- Tray along the outside of a level guide rail, for an energy chain that lies on its side and for a small junction box.
- Datum: the rail's back face, its centre line and its mid-length. Distances are out from the back, along, and up.
- Fixed by M5 screws into slot nuts on the rail's centre line.
- Chain: 8 mm wide, 13.7 mm high, bending at 20 mm radius, so its two lanes are 40 mm apart. The inner lane's centre is 6.5 mm out.
- The chain's fixed end has screw holes 17 mm out, at 34 and 40 mm along.
- The box is screwed from below at (22, 67) and (7, 177) mm.
- An arm that draws the chain comes in over the outer edge, 7.6 mm below the centre line. The chain's top must lie 8.6 mm below that line, and the chain rides 0.5 mm above its floor.
- Hangers on the rail begin 199 mm either side of mid-length.
- Load: its contents only. 200 a year.

A light tray of one section, 200 a year, is laser-cut and bent. Galvanised sheet 1.2 mm thick needs no paint.

The chain's lanes are at 6.5 and 46.5 mm, so a width of 53 mm leaves 1.3 mm between each and its wall. The floor's upper face is 22.8 mm below the rail's centre line: 8.6 for the chain's top, 13.7 for the chain and 0.5 for its play.

The back rises 7 mm above the centre line and takes three M5 screws in 5.5 mm holes, at -170, -20 and 170 mm. The outer lip ends 15 mm below the centre line. It keeps the chain in, and the drawing arm passes 7.4 mm above it.

The length is 376 mm, which ends 11 mm short of the hangers. Four 2.4 mm holes in the floor take tapping screws for the chain's end and the box. The free corners are rounded to 3 mm, since hands and leads pass there.

The model, in CadQuery:

```python
"""Side trough."""

import cadquery as cq

CHAIN_R = 20
CHAIN_LANE = 6.5
Y_CHAIN_AT = 31
END_L = 12
END_HOLE_X = 10.5
END_PITCH = 6
TROUGH_W, TROUGH_T, TROUGH_BACK, TROUGH_LIP, TROUGH_R = 2 * (CHAIN_LANE + CHAIN_R), 1.2, 7, 9, 3
TROUGH_Y, TROUGH_Y_DROP, TROUGH_Y_SCREWS = 376, 24, (-170, -20, 170)
BOX_AT = (14.5, 129)
LID_SCREWS = ((7.5, -62), (-7.5, 48))
CLEAR = {3: 3.4, 4: 4.5, 5: 5.5, 6: 6.6}  # ISO 273, medium
END_HOLES = [(-END_HOLE_X, (s * END_PITCH - END_L) / 2) for s in (1, -1)]


def trough(length, drop, screws, floor_holes):
    """x out from the rail's back, y along it, z up from its centre."""
    t, floor = TROUGH_T, TROUGH_T - drop
    profile = [
        (0, TROUGH_BACK),
        (0, -drop),
        (TROUGH_W, -drop),
        (TROUGH_W, TROUGH_LIP - drop),
        (TROUGH_W - t, TROUGH_LIP - drop),
        (TROUGH_W - t, floor),
        (t, floor),
        (t, TROUGH_BACK),
    ]
    part = cq.Workplane("XZ").polyline(profile).close().extrude(length / 2, both=True)
    part = part.edges("|Y and >>Z[1]").fillet(t)
    part = part.edges("|Y and <Z").fillet(2 * t)
    part = part.edges("|X").filter(lambda e: e.Center().z > floor + TROUGH_R).fillet(TROUGH_R)
    back_holes = cq.Workplane("YZ").pushPoints([(y, 0) for y in screws]).circle(CLEAR[5] / 2).extrude(t)
    bottom_holes = cq.Workplane("XY", origin=(0, 0, -drop)).pushPoints(floor_holes).circle(2.4 / 2).extrude(t)
    return part.cut(back_holes).cut(bottom_holes)


CHAIN_HOLES = [(CHAIN_LANE - x, Y_CHAIN_AT - y) for x, y in END_HOLES]
SIDE_TROUGH_SIZES = (TROUGH_Y, TROUGH_Y_DROP, TROUGH_Y_SCREWS, [*CHAIN_HOLES, *[(BOX_AT[0] + x, BOX_AT[1] + y) for x, y in LID_SCREWS]])

result = trough(*SIDE_TROUGH_SIZES)
```
